- Joins the two side panels of a laboratory cabinet's stand at the rear, and keeps the stand from racking sideways. The front stays open for the user's knees.
- Datum: middle of the stand's back, level with its top.
- Side panels: flat inner faces 598 mm to the left and right. Each has four holes for M8 bolts: three at 76 mm forward (140, 303 and 490 mm down) and one at 135 mm forward (95 mm down).
- Room: the rear legs reach 53 mm forward. Flanges on the side panels leave 2 to 533 mm down free.
- Load: the legs carry the weight, at most 2970 N with users. Each degree out of plumb turns 52 N of it sideways.
- Wiped with 70% ethanol, sometimes bleach.
- 2,000 a year.

Two side panels must stay square to each other with nothing across the front, so the rear panel does this alone. It is 2 mm DC01 sheet, laser cut, folded and powder coated, which needs no dedicated tool at 2,000 a year.

The web is 1196 mm wide and 455 mm high, and resists racking in its own plane. The bolts spread over 395 mm of height, so a sideways push reaches each joint as forces far apart.

The end flanges are 36 mm deep, enough for the three bolts in line. Only their top runs 95 mm forward, to the fourth bolt. That one sits 59 mm ahead of the others and gives the joint a lever against a side panel swinging in plan.

The long edges are folded forward too, 36 mm at the foot and 95 mm at the top, to stiffen the web. The corners stay open, so the folds clear each other without welding. Five windows of 148 × 188 mm take out 2.2 kg and leave 76 mm of sheet between them.

The part in CadQuery (millimetres):

```python
"""Stand back. The origin is on the floor, 815 mm below the brief's datum; z points up and -y forward."""

import cadquery as cq

T_STAND = 2
M8 = 9
HALF = 600
BACK_Y, BACK_LOW, BACK_HIGH = -58, 285, 740
BACK_BOLTS = [(-76, 325), (-76, 512), (-76, 675), (-135, 720)]
WINDOW, WINDOW_PITCH, WINDOW_Z = (148, 188), 224, 413

x, flat = HALF - T_STAND, 2 * T_STAND
inner_y = BACK_Y - T_STAND

ends = (
    cq.Workplane("XY", origin=(0, 0, BACK_LOW + flat))
    .polyline([
        (x, BACK_Y - 95),
        (x, BACK_Y),
        (-x, BACK_Y),
        (-x, BACK_Y - 95),
        (-x + T_STAND, BACK_Y - 95),
        (-x + T_STAND, inner_y),
        (x - T_STAND, inner_y),
        (x - T_STAND, BACK_Y - 95),
    ])
    .close()
    .extrude(BACK_HIGH - BACK_LOW - 2 * flat)
    .edges("|Z").edges(">>Y[-2]").fillet(T_STAND)
    .edges("|Z and >Y").fillet(2 * T_STAND)
)

# the end flanges are wide only at the top
trim = (
    cq.Workplane("YZ")
    .moveTo(BACK_Y - (36 + 95) / 2, (BACK_LOW + BACK_HIGH - 40) / 2)
    .rect(95 - 36, BACK_HIGH - 40 - BACK_LOW)
    .pushPoints(BACK_BOLTS)
    .circle(M8 / 2)
    .extrude(x, both=True)
)

back = (
    cq.Workplane("YZ")
    .polyline([
        (BACK_Y - 36, BACK_LOW),
        (BACK_Y, BACK_LOW),
        (BACK_Y, BACK_HIGH),
        (BACK_Y - 95, BACK_HIGH),
        (BACK_Y - 95, BACK_HIGH - T_STAND),
        (inner_y, BACK_HIGH - T_STAND),
        (inner_y, BACK_LOW + T_STAND),
        (BACK_Y - 36, BACK_LOW + T_STAND),
    ])
    .close()
    .extrude(x - flat, both=True)
    .edges("|X").edges(">>Y[-2]").fillet(T_STAND)
    .edges("|X and >Y").fillet(2 * T_STAND)
)

windows = (
    cq.Workplane("XZ", origin=(0, BACK_Y, WINDOW_Z))
    .rarray(WINDOW_PITCH, 1, 5, 1)
    .rect(*WINDOW)
    .extrude(T_STAND)
)

result = ends.cut(trim).union(back).cut(windows)
```
